Each welding robot must carry its maker's data where an inspector can read it, on the side of its cast foot.
- The cast surface is flat, painted, and leans 2° from upright. About 90 × 60 mm of it is free.
- The casting has four M3 threads on a 66 × 36 mm rectangle, centred in that area. Adhesive may be used as well.
- Screw heads are 5.5 mm across.
- It must stay legible and in place for the robot's life, in a dry workshop with welding fume and occasional wiping. It carries no load.
- No sharp corners, as people reach past it to the connectors.
- 800 a year.

With no load to carry, the plate only has to stay flat, legible and harmless to hands. I take 0.6 mm aluminium 5052-H32, which doesn't rust where paint or film is scratched. A 10 µm anodised layer stands up to wiping. A blank plate would tell an inspector nothing, and ink on top of the layer could wear off, so the maker's data is printed into the layer's open pores before they are sealed, where wiping can't reach it. This is done by inkjet, as each robot has its own serial number.

It is 76 × 46 mm. That puts the four holes 5 mm in from the edges, so a 5.5 mm screw head still has 2.25 mm of sheet beyond it, and the plate stays inside the free area. The holes are 3.4 mm, which forgives small errors between the casting's threads. Adhesive holds the middle of so thin a sheet, and the screws keep the corners from lifting.

The letters are 3 mm high, in eight lines 5 mm apart: maker's name, address, type, serial number, date of manufacture, mass, supply, and reach with payload. They take 38 mm of the plate's height. No line is longer than 58 mm, as the screw heads leave 60.5 mm between them.

The outline and holes are laser cut in one pass, so no press tool is needed for 800 a year. The corners have a 3 mm radius, and tumbling takes off the burr before anodising.

The part in build123d (millimetres):

```python
"""Rating plate."""

import math
from collections import namedtuple
from build123d import *

Bolts = namedtuple("Bolts", "face spots m grip length washer", defaults=[0])


def four(w, h, x=0, y=0):
    return tuple((x + a * w / 2, y + b * h / 2) for a, b in ((1, 1), (-1, 1), (-1, -1), (1, -1)))


DRAFT = 2  # castings
SCREW = {3: (0.5, 3.4, 6, 5.5, 2.5), 4: (0.7, 4.5, 8, 7, 3), 5: (0.8, 5.5, 9.5, 8.5, 4), 6: (1, 6.6, 11, 10, 5),
         8: (1.25, 9, 14, 13, 6), 10: (1.5, 11, 17, 16, 8), 12: (1.75, 13.5, 20, 18, 10)}
BOX_W = 216
LABEL_W, LABEL_H, LABEL_T, LABEL_X, LABEL_Z = 76, 46, 0.6, -180, 116
LABEL = Plane(Pos(LABEL_X, LABEL_Z * math.tan(math.radians(DRAFT)) - BOX_W / 2 - 3, LABEL_Z) * Rot(90 - DRAFT, 0, 0))
LABEL_BOLTS = Bolts(LABEL, four(LABEL_W - 10, LABEL_H - 10), 3, LABEL_T, 6)


def outline(corners):
    """A face from corners (x, y) or (x, y, radius), anticlockwise."""
    points, edges, ends = [Vector(c[0], c[1]) for c in corners], [], []
    for k, (p, c) in enumerate(zip(points, corners)):
        a, b = (points[k - 1] - p).normalized(), (points[(k + 1) % len(points)] - p).normalized()
        r, half = c[2] if len(c) > 2 else 0, math.radians(a.get_angle(b)) / 2
        ends.append((p + a * (r / math.tan(half)), p + (a + b).normalized() * (r / math.sin(half) - r), p + b * (r / math.tan(half))) if r else (p,))
    for k, end in enumerate(ends):
        if len(end) > 1:
            edges.append(Edge.make_three_point_arc(*end))
        edges.append(Edge.make_line(end[-1], ends[(k + 1) % len(ends)][0]))
    return Face(Wire(edges))


def rounds(face, spots, profile):
    """Round bodies of one profile (radius, height) at spots of a face."""
    one = Solid.revolve(Plane.XZ.location * outline(profile), 360, Axis.Z)
    return [face.location * Pos(x, y) * one for x, y in spots]


def sunk(face, spots, profile):
    add(rounds(face, spots, profile), mode=Mode.SUBTRACT)


def cleared(b, counterbore=0, face=None):
    """A joint's clearance holes, and counterbores that rise so far from the heads' seat."""
    r, head = SCREW[b.m][1] / 2, SCREW[b.m][2] / 2
    top = ((r, b.grip), (head, b.grip), (head, b.grip + counterbore)) if counterbore else ((r, b.grip),)
    sunk(face or b.face, b.spots, ((0, b.grip + counterbore), (0, -4), (r, -4), *top))


# The maker's data is printed into the anodised upper face, within 58 x 38 about its middle, and has no depth to model
with BuildPart() as plate:
    with BuildSketch():
        RectangleRounded(LABEL_W, LABEL_H, 3)
    extrude(amount=LABEL_T)
    cleared(LABEL_BOLTS, face=Plane.XY)

result = plate.part
```
